Two long toothed belts in a robot cell are tensioned by pushing a pulley's mount along its slots with a screw. This part holds the screw.

1. It stands on a flat face of a steel structure and stays there for good.
2. The screw is a fully threaded M10 x 60. Its axis runs parallel to that face, 22.5 mm away from it.
3. The side toward the screw's tip lies 20 mm from the surface that the tip bears on at the start. At one belt this is the pushed mount; at the other the block is welded to the steel mount itself, and the screw pushes off a fixed tube. At least 10 mm of adjustment must remain with an 8.4 mm lock nut fitted.
4. Worst push: 4 kN along the screw.
5. Dry indoor use; the belts are adjusted a few times a year.
6. Quantity: 120 a year.

The job is a thread held at a fixed height, so a plain block will do. It is a 40 mm length sawn from 40 x 20 mm S235 flat bar, welded to the structure and tapped M10 right through.

The block is 20 mm thick along the screw. Of the screw's 60 mm, 20 mm cross the gap, 20 mm fill the thread and 8.4 mm take the lock nut. That leaves 11.6 mm under the head, but the thread of a fully threaded screw may end three pitches, 4.5 mm, short of the head. Only 7.1 mm are then sure for tensioning, 2.9 mm less than asked. So the lock nut must go on the block's other side, in the 20 mm gap: 20 mm then lie between block and head, and 15.5 mm of them are sure. A 30 mm block would leave only 5.5 mm.

The push acts 22.5 mm from the welded face and bends the block there. 4,000 x 22.5 / (40 x 20² / 6) gives 34 MPa, low for S235. The block runs 17.5 mm past the screw's axis, which leaves 12.5 mm of metal outside the thread.

CAD program (FreeCAD, mm):

```python
"""Jack block. The origin lies on the screw's axis, in the side toward the screw's tip; the welded face is y = -22.5."""

import FreeCAD as App
import Part
from FreeCAD import Vector

JACK = (40, 20)
JACK_OFF = 22.5

w, t = JACK
jack = Part.makeBox(w, w, t, Vector(-w / 2, -JACK_OFF, 0))
jack = jack.cut(Part.makeCylinder(10 / 2, t))

result = jack
Part.show(result)
```
